Above the face of a black, ball-shaped head sits a white forehead piece that suggests a pair of lenses. Measure from the centre of the head, y up and z forward.

- It stands on a flat at z 14, in a recess with half-width 7.56 mm, reaching up to y 21.56 with 5 mm top corners. The recess widens forward by 1° a side.
- Below, the white face ends at y 10.
- The flat is 1.5 mm thick and has one hole at (0, 15.5), with crush ribs round a 1.8 mm circle.
- The head around it is a ball of 29 mm radius, and the piece should stand out from it visibly.
- Two dummy lens openings of different size, side by side.
- Pressed in by hand, with a colour that cannot rub off. 10,000 a year.

One hole means one pin, so the recess has to stop the piece turning. The outline therefore follows the recess with 0.06 mm to spare at its foot, and leaves 0.2 mm to the face below.

White ABS, coloured through, is moulded with the part line at the rim, where the recess hides it. The front is a ball of 30.8 mm radius, so it stands 1.8 mm proud of the head, with its edge rounded to 0.5 mm.

The inside is hollowed to a 1.5 mm front and 1.2 mm sides, because a solid block this deep would sink. A 3.2 mm post rests on the flat and ends in a 2 mm pin, 2 mm long, which passes right through the flat and is gripped by its ribs.

The lens openings are about 3 and 2 mm across, 8 mm apart, and open into the hollow, so they look dark.

The part in build123d (millimetres):

```python
"""Crest."""

import math
from build123d import *

WALL = 1.5
THIN = 1.2
DRAFT = 1
RIB_DRAFT = 0.6
LEAD_IN = 0.3
PLAY = 0.2
PIN, PIN_LENGTH = 2, 3.5
POST = 3.2
HEAD_R = 29
DECK = 14
FACE_TOP = 10
CREST_HALF, CREST_TOP, CREST_PROUD, CREST_PIN = 7.5, 21.5, 1.8, (0, 15.5)


def rise(run, angle=DRAFT):
    return abs(run) * math.tan(math.radians(angle))


def outline(*corners):
    """A sketch through corners (x, y), or (x, y, radius) where they are round."""
    with BuildSketch() as sketch:
        Polygon(*[corner[:2] for corner in corners], align=None)
        for x, y, *radius in corners:
            if radius and radius[0] > 0:
                fillet(sketch.vertices().sort_by_distance((x, y, 0))[0], radius[0])
    return sketch.sketch


def both_sides(*corners):
    return outline(*corners, *[(-x, *rest) for x, *rest in reversed(corners)])


def pull(sketch, start, end, angle=DRAFT, mode=Mode.ADD):
    """Extrudes a sketch from the level start, where it has its full size, to the level end, with draft."""
    way = (0, 0, math.copysign(1, end - start))
    with BuildPart() as prism:
        extrude(Pos(0, 0, start) * sketch, amount=abs(end - start), dir=way)
        draft([face for face in prism.faces() if abs(face.normal_at().Z) < 0.5], Plane((0, 0, start), z_dir=way), angle)
    add(prism.part, mode=mode)


def turned(*profile):
    """A solid turned about Z from the corners (radius, level)."""
    with BuildPart() as part:
        revolve(Plane.XZ * outline(*profile), Axis.Z)
    return part.part


def put(solid, spots, mode=Mode.ADD):
    with Locations(*spots):
        add(solid, mode=mode)


def pin(diameter, start, end):
    """A pin or peg with a lead-in at its end."""
    back = math.copysign(LEAD_IN, end - start)
    return turned((0, start), (diameter / 2, start), (diameter / 2, end - back), (diameter / 2 - LEAD_IN, end), (0, end))


def boss(diameter, top, root):
    return turned((0, top), (diameter / 2, top), (diameter / 2 + rise(top - root, RIB_DRAFT), root), (0, root))


def posts(spots, top, root, length=PIN_LENGTH):
    put(boss(POST, top, root), spots)
    put(pin(PIN, top, top + math.copysign(length, top - root)), spots)


def skull(more=0, side=1):
    """The ball from which head, face, eyes and crest take their fronts."""
    return Solid.make_sphere(HEAD_R + more, Plane((0, 0, 0), x_dir=(0, 0, -side), z_dir=(0, 1, 0)))


def crest_outline(more=0, bottom=FACE_TOP + PLAY):
    return both_sides((CREST_HALF + more, bottom - more, 2 + more), (CREST_HALF + more, CREST_TOP + more, 5 + more))


def cap_form(sketch, more):
    """A piece of the head's front: this outline on the deck, up to the ball."""
    with BuildPart() as part:
        pull(sketch, DECK, HEAD_R + 2 * CREST_PROUD)
        add(skull(more), mode=Mode.INTERSECT)
    return part.part


def cap_posts(spots, more):
    with BuildPart() as part:
        posts(spots, DECK, HEAD_R + CREST_PROUD, length=WALL + 0.5)
        add(skull(more), mode=Mode.INTERSECT)
    return part.part


with BuildPart() as part:
    add(cap_form(crest_outline(), CREST_PROUD))
    fillet(part.faces().filter_by(GeomType.SPHERE)[0].edges(), 0.5)
    add(cap_form(crest_outline(-THIN), CREST_PROUD - WALL), mode=Mode.SUBTRACT)
    add(cap_posts([CREST_PIN], CREST_PROUD - WALL / 2))
    for x, size in ((-4, 3), (4, 2)):
        put(boss(size, HEAD_R + CREST_PROUD, DECK + 5), [(x, CREST_PIN[1] - 1)], Mode.SUBTRACT)

result = part.part
```
